A toy's wheel gearbox needs its outer wall, which also holds the outer ends of all shafts. Datum: axle centre at the gear case's mouth; z outwards, mm.

- Case mouth: 36.9 inside, 39.3 outside. Bosses for 2.2 screws at x, y (4.99, −16.88) and (−4.99, 16.88).
- Three fixed pins, 1.5 across, end at z 1.6: (7.25, −6.89), (−2.34, −9.72), (−9.59, −2.84). Their gears end at z −7.5, −4.2 and −0.9 and need 0.18 of end play.
- A gear on the axle, 15.84 across, turns between z −3.7 and −0.9. It passes 0.016 N m running and 0.075 N m at stall; its pitch circle is 15 across, its pressure angle 20°.
- Axle: 3 across, 58 rpm, carrying 1.33 N at z 0.2. Its 4.8 collar, z −0.9 to 0, must keep the wheel on against a 90 N pull.
- The wheel's boss starts at z 2.9, its web at z 4.
- Greased, indoors; 200,000 a year for two gearboxes per toy.

The gears mesh only if all seats keep their places, so pin seats and axle bearing belong to one moulding and lie in the same half of the mould. ABS is enough: the gear's teeth push with 0.016 / (0.0075 × cos 20°) = 2.3 N, so with the toy's weight the bearing sees about (1.33 + 2.3) / (3 × 2.5) = 0.48 MPa at a rubbing speed of 9 mm/s, and about 1.6 MPa at stall, when nothing turns.

The piece is a 1.6 mm disc with a spigot 1 mm deep that centres it in the case's mouth. Three bosses, 3.4 mm across at their ends, reach in to 0.18 mm from each gear. The longest passes the axle's gear with about 0.3 mm to spare. The pins sit in 1.55 mm holes, which run on into small pips outside, so each pin is held through the full plate.

The axle's bore is 3.16 mm and 2.5 mm long, and ends 0.2 mm short of the wheel. A shallow recess gives the collar 0.2 mm of float. Under a 90 N pull the collar bears on about 4.1 mm², or 22 MPa, which ABS stands for a short time.

The model, in build123d:

```python
"""Gear cover. Here z runs outwards along the axle from the toy's middle; the gear case's mouth, the brief's datum, lies at z 46.4."""

import math
from build123d import *

THIN = 1.6  # covers, cases and inner walls
LEAN = 0.75
CLEAR = 2.4
BOSS = 4.6
HUB_FROM = 49.3
MODULE = 0.5
PINION = 10
WHEEL = 30
FACE = 2.8
FACE_GAP = 0.5
CENTRES = MODULE * (PINION + WHEEL) / 2
MOTOR_Y = 14.5
FIRST_ANGLE = -math.degrees(math.acos(MOTOR_Y / 2 / CENTRES))
SHAFTS = [(CENTRES * math.cos(math.radians(FIRST_ANGLE - 60 * k)), CENTRES * math.sin(math.radians(FIRST_ANGLE - 60 * k))) for k in range(3)]
STAGE_X = [32.8 + k * (FACE + FACE_GAP) for k in range(4)]
GEAR_L = 2 * FACE + FACE_GAP
END_PLAY = 0.18
GEAR_PIN, GEAR_PIN_X, PIN_BOSS = (1.5, 18), 30, 3.4
CASE_IN = 18.25
CASE_OUT = 19.75
CASE_TO = 46.4
COVER_SCREWS = [(17.6 * math.cos(math.radians(FIRST_ANGLE - a)), 17.6 * math.sin(math.radians(FIRST_ANGLE - a))) for a in (30, 210)]
AXLE_D = 3
AXLE_PLAY = 0.16
AXLE_COLLAR, AXLE_FLOAT = 4.8, 0.2  # the collar lies between output gear and cover, and keeps the wheel on
BEARING_TO = HUB_FROM - AXLE_FLOAT


def peg(start, end, d, draft=LEAN):
    """A round boss or hole, d across at start, that widens towards end."""
    way = Vector(end) - Vector(start)
    grow = way.length * math.tan(math.radians(draft))
    return Solid.make_cone(d / 2, d / 2 + grow, way.length, Plane(start, z_dir=way)) if draft else Solid.make_cylinder(d / 2, way.length, Plane(start, z_dir=way))


def peg_z(x, y, z0, z1, d, draft=LEAN):
    return peg((x, y, z0), (x, y, z1), d, draft)


def turned(points):
    """A solid of revolution about z from (radius, z) corners."""
    return Solid.revolve(Face(Wire.make_polygon([(r, 0, z) for r, z in points])), 360, Axis.Z)


def bore(d, length, lead=0.2):
    return turned([(0, 0), (d / 2 + lead, 0), (d / 2, lead), (d / 2, length), (0, length)])


top, pin_end = CASE_TO + THIN, GEAR_PIN_X + GEAR_PIN[1] + 0.3
with BuildPart() as cover:
    with BuildSketch(Plane.XY.offset(CASE_TO)):
        Circle(CASE_OUT - 0.09)
        with Locations(*COVER_SCREWS):
            Circle(CLEAR / 2, mode=Mode.SUBTRACT)
    extrude(amount=THIN)
    with BuildSketch(Plane.XY.offset(CASE_TO)):  # spigot
        Circle(CASE_IN + 0.09)
        Circle(CASE_IN - 1.1, mode=Mode.SUBTRACT)
        with Locations(*COVER_SCREWS):
            Circle(BOSS / 2 + 0.1, mode=Mode.SUBTRACT)
    extrude(amount=-1)
    add([peg_z(x, y, z + GEAR_L + END_PLAY, CASE_TO, PIN_BOSS) for (x, y), z in zip(SHAFTS, STAGE_X)])
    add([peg_z(x, y, pin_end + 1, top, PIN_BOSS + 0.4) for x, y in SHAFTS])
    add(peg_z(0, 0, BEARING_TO, top, AXLE_D + 3))  # the axle's outer bearing
    add([peg_z(0, 0, CASE_TO + AXLE_FLOAT, CASE_TO, AXLE_COLLAR + 0.6), Pos(0, 0, CASE_TO + AXLE_FLOAT) * bore(AXLE_D + AXLE_PLAY, 5, 0.3)], mode=Mode.SUBTRACT)
    add([Pos(x, y, z + GEAR_L + END_PLAY) * bore(GEAR_PIN[0] + 0.05, pin_end - z - GEAR_L - END_PLAY, 0.3) for (x, y), z in zip(SHAFTS, STAGE_X)], mode=Mode.SUBTRACT)

result = cover.part
```
